Design a stiffener for the corner between a post and a roof beam in a robot's welded frame.

- Both are steel tubes with 3 mm walls. The post's face and the beam's underside meet at a right angle, and each has a flat 108 mm wide.
- The post's own weld takes most of the corner's load. The stiffener must stand 250 N m, either way.
- It should bear near both edges of the beam's flat, where the tube's side walls are, and not on the middle of the thin wall.
- No more than 50 mm may hang below the beam.
- The frame is powder-coated after welding.
- Yearly need: 400.

To bear near both edges of the beam and still be one piece, the part becomes a channel. Its two legs stand up against the beam's underside, 108 mm apart over their outsides, and its floor joins them. One open end butts against the post. It hangs 35 mm below the beam, within the 50 allowed.

It is a laser-cut strip of 4 mm S235 with two bends, so it needs no tool of its own. The inside radius equals the thickness, 4 mm, which mild steel bends to without cracking.

The weakest section is the channel's own, at the post. With 250 N m its leg tips see 250,000 / 2580 mm³ = 97 MPa, less than half of the 235 at which S235 yields. Along the beam the part is 60 mm long. There the two legs see 250,000 / (8 × 60² / 6) = 52 MPa.

The part in build123d (millimetres):

```python
"""Cleat. A channel in the corner between post and roof beam."""

from build123d import *

POST = 120
TUBE_CORNER = 6
POST_FLAT = POST - 2 * TUBE_CORNER
CLEAT_WIDTH, CLEAT_HEIGHT, CLEAT_THICK = 60, 35, 4


def outline(points, plane=Plane.XY):
    """A polygon; a third number rounds its corner."""
    with BuildSketch() as flat:
        Polygon(*[p[:2] for p in points], align=None)
        for x, y, radius in (p for p in points if len(p) == 3):
            fillet(flat.vertices().sort_by_distance((x, y, 0))[0], radius)
    face = flat.face()
    return plane * (face if face.normal_at().Z > 0 else -face)


half, t = POST_FLAT / 2, CLEAT_THICK
channel = [(-half, CLEAT_HEIGHT), (-half, 0, 2 * t), (half, 0, 2 * t), (half, CLEAT_HEIGHT), (half - t, CLEAT_HEIGHT), (half - t, t, t), (t - half, t, t), (t - half, CLEAT_HEIGHT)]
with BuildPart() as cleat:
    extrude(outline(channel, Plane.YZ), CLEAT_WIDTH)

result = cleat.part
```
